When the lid of a pool robot is unlatched, two of these lift its front edge so that a finger fits under it. All heights are from the underside of the deck.

- Deck: 2.4 mm thick, with a 14 mm hole.
- Guide tube below the deck: bore 17.2 mm at the top, 16.65 at its floor, height −28.6.
- Shut lid: its rib presses the part down to height 4.4.
- Stroke: at least 10 mm, and the part must not leave the deck.
- Spring: 7.5 mm outside, 50 mm long when free, 0.25 N/mm; stands on the tube's floor. It must push with 4 N or more when the lid is shut.
- The lid's rib slides over the top as the lid swings.
- Grit and chlorinated water get in; no grease.
- 60,000 a year, two in each robot.

It has to slide freely in dirty water, so I choose acetal and loose fits. The body is 13.6 mm across at its foot and 13.3 near the top, in a 14 mm hole. The taper is the mould's draft, and it also frees the part as it moves down.

A flange at the foot, 16.5 mm across and 2 mm thick, runs in the guide tube. Deck and flange together keep the plunger upright. The flange meets the deck after 11.1 mm, which sets the stroke and keeps the part in. One side of the flange is flat, so the mark of the gate can't rub in the tube.

The spring stands inside a 9.2 mm bore, whose end lies 2.5 mm below the top. It is 30.5 mm long with the lid shut and pushes with 0.25 × 19.5 = 4.9 N. At full stroke about 2 N remain. The top edge is rounded to 3.5 mm for the sliding rib.

The model, in build123d:

```python
"""Lid plunger, where it stands with the lid shut. z points up, and z = 0 lies 5.6 mm below the underside of the deck."""

import functools
import math
from build123d import *

DRAFT = 0.8
WALL = 2.5
PLUNGER_D = 13.5
PLUNGER_TOP = 10
PLUNGER_FOOT = -7.5
PLUNGER_FLANGE = 16.5
PLUNGER_FLAT = 15.8  # across the flat that takes the gate


def tan(degrees):
    return math.tan(math.radians(degrees))


def contour(points, inset=0.0):
    """Closed outline through (x, y, corner radius), anticlockwise, moved inward by inset."""
    corners = []
    for a, b, c in zip(points[-1:] + points[:-1], points, points[1:] + points[:1]):
        come, go = (Vector(b[:2]) - Vector(a[:2])).normalized(), (Vector(c[:2]) - Vector(b[:2])).normalized()
        left = Vector(-come.Y - go.Y, come.X + go.X) / (1 + come.dot(go))
        hand, tip = math.copysign(1, come.cross(go).Z), Vector(b[:2]) + left * inset
        r = b[2] - hand * inset if len(b) > 2 and b[2] else 0
        reach = r * math.tan(math.acos(max(-1, min(1, come.dot(go)))) / 2)
        corners.append((tip - come * reach, tip + (left - left.normalized()) * hand * r, tip + go * reach, r))
    edges = []
    for (start, middle, end, r), following in zip(corners, corners[1:] + corners[:1]):
        edges += [Edge.make_three_point_arc(start, middle, end)] if r else []
        edges += [Edge.make_line(end, following[0])] if (end - following[0]).length > 1e-6 else []
    return Wire(edges)


def ruled(*wires):
    return Solid.make_loft(list(wires), ruled=True)


def prism(outline, z0, z1, inset=0.0, draft=DRAFT):
    """Drafted extrusion of points or of an outline function: full size at z0, smaller toward z1."""
    wire = outline if callable(outline) else functools.partial(contour, outline)
    if not draft:
        return Solid.extrude(Face(Pos(0, 0, z0) * wire(inset)), (0, 0, z1 - z0))
    return ruled(Pos(0, 0, z0) * wire(inset), Pos(0, 0, z1) * wire(inset + abs(z1 - z0) * tan(draft)))


def post(d, z0, z1, at=(0, 0), draft=DRAFT):
    """Drafted boss or core pin: diameter d at z0, smaller toward z1."""
    plane, h = Plane((*at, z0), x_dir=(1, 0, 0), z_dir=(0, 0, z1 - z0)), abs(z1 - z0)
    return Solid.make_cone(d / 2, d / 2 - h * tan(draft), h, plane) if draft else Solid.make_cylinder(d / 2, h, plane)


def flatted(d, flats, both=True):
    """Outline function of a shaft with one flat or two."""
    def wire(inset):
        r, x = d / 2 - inset, (flats / 2 if both else flats - d / 2) - inset
        y = math.sqrt(r * r - x * x)
        if not both:
            return Wire([Edge.make_line((x, -y), (x, y)), Edge.make_three_point_arc((x, y), (-r, 0), (x, -y))])
        return Wire([Edge.make_line((x, -y), (x, y)), Edge.make_three_point_arc((x, y), (0, r), (-x, y)),
                     Edge.make_line((-x, y), (-x, -y)), Edge.make_three_point_arc((-x, -y), (0, -r), (x, -y))])
    return wire


with BuildPart() as plunger:
    add(post(PLUNGER_D + 0.1, PLUNGER_FOOT, PLUNGER_TOP, draft=0.55))
    fillet(plunger.faces().sort_by(Axis.Z)[-1].edges(), 3.5)
    add(prism(flatted(PLUNGER_FLANGE, PLUNGER_FLAT, False), PLUNGER_FOOT, PLUNGER_FOOT + 2, draft=0))
    add(post(9.2, PLUNGER_FOOT, PLUNGER_TOP - WALL), mode=Mode.SUBTRACT)

result = plunger.part
```
